The inner iron of a servo motor's stator is a stack 50.4 mm long, made of 140 of these sheets; 700,000 are needed a year. It carries twelve coils at 30 degree steps. All sizes are radii from the motor axis unless called widths. A rotor of radius 15.05 turns inside at 6,000 rpm. Finished coils, on bobbins with a hole 4.1 wide, chamfered 0.3 at its inner end to clear the roots of the tooth, are pushed on from outside and come to rest on a flat seat at 16.1. A yoke ring then slides over the stack endwise; behind each coil it has a flat at 24.6 with a notch 4.04 wide that reaches 25.02. The whole stack passes on a peak torque of 4.4 N m, and the field alternates at 400 Hz.

Coils can only come from outside if the slots are open there, so the sheet is a star: twelve teeth held together at the bore. It is stamped from 0.35 M270-35A with bonding varnish. Thin sheet keeps the loss at 400 Hz down, and the number needed pays for a progressive die.

The bore is 31, which leaves a gap of 0.45 to the rotor. Teeth 4 wide pass the bobbins with 0.05 on each side. They end at radius 25, so each sinks up to 0.4 into its notch; at peak torque a notch takes 4.4 / 0.025 / 12 = 15 N over the whole stack.

Between two teeth a bridge 0.4 thick and 3 long closes the bore. It is wider than the sheet is thick, so it can be punched, and thin enough to saturate and leak little flux. Flat shoulders at 16.1 seat the bobbins.

CAD program (FreeCAD, mm):

```python
"""Stator star lamination. Its slots are open to the outside, so that wound bobbins slide onto the teeth."""

import math
import FreeCAD as App
import Part
from FreeCAD import Vector

SHEET = 0.35
TEETH = 12
STATOR_BORE = 31
TOOTH_W, TIP_ROOT, STAR_D, TOOTH_R, BRIDGE_W, BRIDGE_L, BRIDGE_R = 4, 16.1, 50, 0.2, 0.4, 3, 0.3
SLOT_ANGLE = 180 / TEETH
ORIGIN, AXIS = Vector(0, 0, 0), Vector(0, 0, 1)


def teeth(width, diameter):
    """Twelve bars that run out from the axis to a circle."""
    bar = Part.makeBox(2 * diameter, width, SHEET, Vector(-diameter, -width / 2, 0))
    bars = [bar.rotated(ORIGIN, AXIS, i * 360 / TEETH) for i in range(TEETH // 2)]
    # The seam of the cylinder lies in a slot, clear of the tooth tips
    disc = Part.makeCylinder(diameter / 2, SHEET).rotated(ORIGIN, AXIS, SLOT_ANGLE)
    return bars[0].multiFuse(bars[1:]).removeSplitter().common(disc)


def flats(apothem):
    """A polygon with one side square to each tooth."""
    radius = apothem / math.cos(math.radians(SLOT_ANGLE))
    angles = [math.radians(SLOT_ANGLE + i * 360 / TEETH) for i in range(TEETH)]
    points = [Vector(radius * math.cos(a), radius * math.sin(a), 0) for a in angles]
    return Part.Face(Part.makePolygon(points + points[:1])).extrude(Vector(0, 0, SHEET))


def corners_at(shape, radius):
    """The upright edges at a distance from the axis."""
    return [
        e for e in shape.Edges
        if abs(e.CenterOfMass.z - SHEET / 2) < 1e-3
        and abs(math.hypot(e.CenterOfMass.x, e.CenterOfMass.y) - radius) < 1e-3
    ]


def star_outline():
    """The teeth and their shoulders; between two shoulders a notch leaves a bridge, which saturates and so leaks little flux."""
    floor = STATOR_BORE / 2 + BRIDGE_W
    notch = Part.makeBox(BRIDGE_L, BRIDGE_L, SHEET, Vector(floor - BRIDGE_L / 2, -BRIDGE_L / 2, 0))
    notches = [notch.rotated(ORIGIN, AXIS, SLOT_ANGLE + i * 360 / TEETH) for i in range(TEETH)]
    star = flats(TIP_ROOT).cut(notches)
    star = star.fuse(Part.makeCylinder(floor, SHEET)).removeSplitter()
    star = star.fuse(teeth(TOOTH_W, STAR_D)).removeSplitter()
    star = star.makeFillet(BRIDGE_R, corners_at(star, floor))
    return star.makeFillet(
        TOOTH_R, corners_at(star, math.hypot(TIP_ROOT, TOOTH_W / 2)) + corners_at(star, STAR_D / 2)
    )


lamination = star_outline().cut(Part.makeCylinder(STATOR_BORE / 2, SHEET))

result = lamination
Part.show(result)
```
